The control board of a lifting rig needs a housing on a vertical steel beam.

Datum: the middle of the housing's back; y is level, z up.
- Board: 224 mm along y, 112 mm along z, with six 3.2 mm holes at y = −106, 0 and 106, z = −30 and 50. Its back stands 10 mm from the datum, and its parts are up to 15 mm high.
- Leads: they leave the board's lower edge, spread over y = ±104. The small ones arrive with plugs 7 mm high already on.
- Beam: M6 threads at y = ±97, z = ±30. Its face lies 1.6 mm behind the datum: under each end of the housing is a 2 mm rubber gasket, which washers round the screws let squeeze to 1.6 mm.
- Lid: a separate folded sheet, 160 mm high. Inside it is 244 mm between its side walls and 54 mm deep from the datum, lined with foam 3 mm thick at the sides and 6 mm at the front. The housing's edges must squeeze this foam.
- Drips and condensation run down the beam.
- 25 a year.

The lid closes the front and both ends, so the housing needs only a back, a top and a bottom: a channel bent from 3 mm S235, zinc plated.

It is 240 mm long, 160 high and 50 deep. That squeezes the end foam by 1 mm of its 3 and the front foam by 2 mm of its 6.

The leads come in from below, where water can't follow them. The lower flange has a slot 216 x 9 mm, long enough for the whole row and wide enough for the 7 mm plugs. A slit rubber seal can be glued under it. Between the board's edge and this flange 21 mm are free for the leads to turn.

Six 4.2 mm holes take pressed standoffs for the board, and four of 6.6 mm the screws into the beam. Those screws lie behind the board; button heads of 3.3 mm fit into the 7 mm between sheet and board, and the board goes in after them. The gaskets on the beam keep its drips out of the screw holes.

The part in build123d (millimetres):

```python
"""Control box. A channel along z; the leads come in through the slot of its +x flange, which is the lower one."""

import math
from collections import namedtuple
from build123d import *

THIN = 3.04
SHEET = 4.76
PLATE = 6.35
POST_T = 7.94
BEND_R = {THIN: 4, SHEET: 6, PLATE: 8, POST_T: 10}
PITCH = {3: 0.5, 4: 0.7, 5: 0.8, 6: 1, 8: 1.25, 12: 1.5, 16: 1.5}
LEAD_IN = 0.5
BOX_W = 240
BOX_H = 160
BOX_D = 50
BOX_SCREWS = (97, 30)
BOARD_W = 224
BOARD_SCREWS = [(x, y) for x in (-106, 0, 106) for y in (-30, 50)]
ENTRY_W = 9


def sin(a):
    return math.sin(math.radians(a))


def tan(a):
    return math.tan(math.radians(a))


Bore = namedtuple("Bore", "at along d depth kind through", defaults=("drill", False))  # kind: drill, flat, tap, ream or seat


def outline(corners):
    """A face from corners (x, y) or (x, y, radius)."""
    points, ends, edges = [Vector(*c[:2]) for c in corners], [], []
    for k, (p, c) in enumerate(zip(points, corners)):
        a, b = (points[k - 1] - p).normalized(), (points[(k + 1) % len(points)] - p).normalized()
        r, half = c[2] if len(c) > 2 else 0, a.get_angle(b) / 2
        ends.append((p + a * (r / tan(half)), p + (a + b).normalized() * (r / sin(half) - r), p + b * (r / tan(half))) if r else (p, None, p))
    for (first, middle, last), following in zip(ends, ends[1:] + ends[:1]):
        if middle is not None:
            edges.append(Edge.make_three_point_arc(first, middle, last))
        if (following[0] - last).length > 1e-6:
            edges.append(Edge.make_line(last, following[0]))
    face = Face(Wire(edges))
    return face if face.normal_at().Z > 0 else -face


def folded(line, t):
    """The section of sheet that is bent along line, and lies on its left."""
    points, r = [Vector(*p) for p in line], BEND_R[t]
    ways = [(b - a).normalized() for a, b in zip(points, points[1:])]
    near, far = [], []
    for p, a, b in zip(points, ways[:1] + ways, ways + ways[-1:]):
        q, turn = p + Vector(-a.Y - b.Y, a.X + b.X) * (t / (1 + a.dot(b))), a.cross(b).Z
        radii = (0, 0) if abs(turn) < 1e-9 else (r + t, r) if turn > 0 else (r, r + t)
        near.append((p.X, p.Y, radii[0]))
        far.append((q.X, q.Y, radii[1]))
    return outline(near + far[::-1])


def drill(holes):
    """Cuts holes. A blind thread has three pitches of core hole under it, a blind reamed hole 1; seats have a lead-in."""
    for h in holes:
        r, core = h.d / 2, (h.d - PITCH[h.d]) / 2 if h.kind == "tap" else h.d / 2
        wall = [(r + LEAD_IN, 0), (r, LEAD_IN)] if h.kind == "seat" else [(r, 0)]
        wall += [(r, h.depth)]
        if h.kind == "tap" and not h.through:
            wall += [(core, h.depth), (core, h.depth + 3 * PITCH[h.d])]
        if h.kind == "ream" and not h.through:
            wall += [(r - 0.1, h.depth), (r - 0.1, h.depth + 1)]
        point = 0 if h.through or h.kind in ("flat", "seat") else core / tan(59)
        section = Plane.XZ * outline([(0, 0), *wall, (0, wall[-1][1] + point)])
        add(Plane(h.at, z_dir=h.along) * Solid.revolve(section, 360, Axis.Z), mode=Mode.SUBTRACT)


def four(x, y):
    return [(x, y), (-x, y), (-x, -y), (x, -y)]


BOX_LINE = [(-BOX_H / 2, BOX_D), (-BOX_H / 2, 0), (BOX_H / 2, 0), (BOX_H / 2, BOX_D)]
BOX_STANDOFFS = [Bore((-y, 0, -x), (0, 1, 0), 4.2, THIN, "drill", True) for x, y in BOARD_SCREWS]
ENTRY_UP = 20

with BuildPart() as part:
    extrude(folded(BOX_LINE, THIN), BOX_W / 2, both=True)
    with BuildSketch(Plane.YZ.offset(BOX_H / 2)):
        with Locations((ENTRY_UP, 0)):
            SlotOverall(BOARD_W - 8, ENTRY_W, rotation=90)
    extrude(amount=-THIN, mode=Mode.SUBTRACT)
    drill(BOX_STANDOFFS + [Bore((x, 0, z), (0, 1, 0), 6.6, THIN, "drill", True) for z, x in four(*BOX_SCREWS)])

result = part.part
```
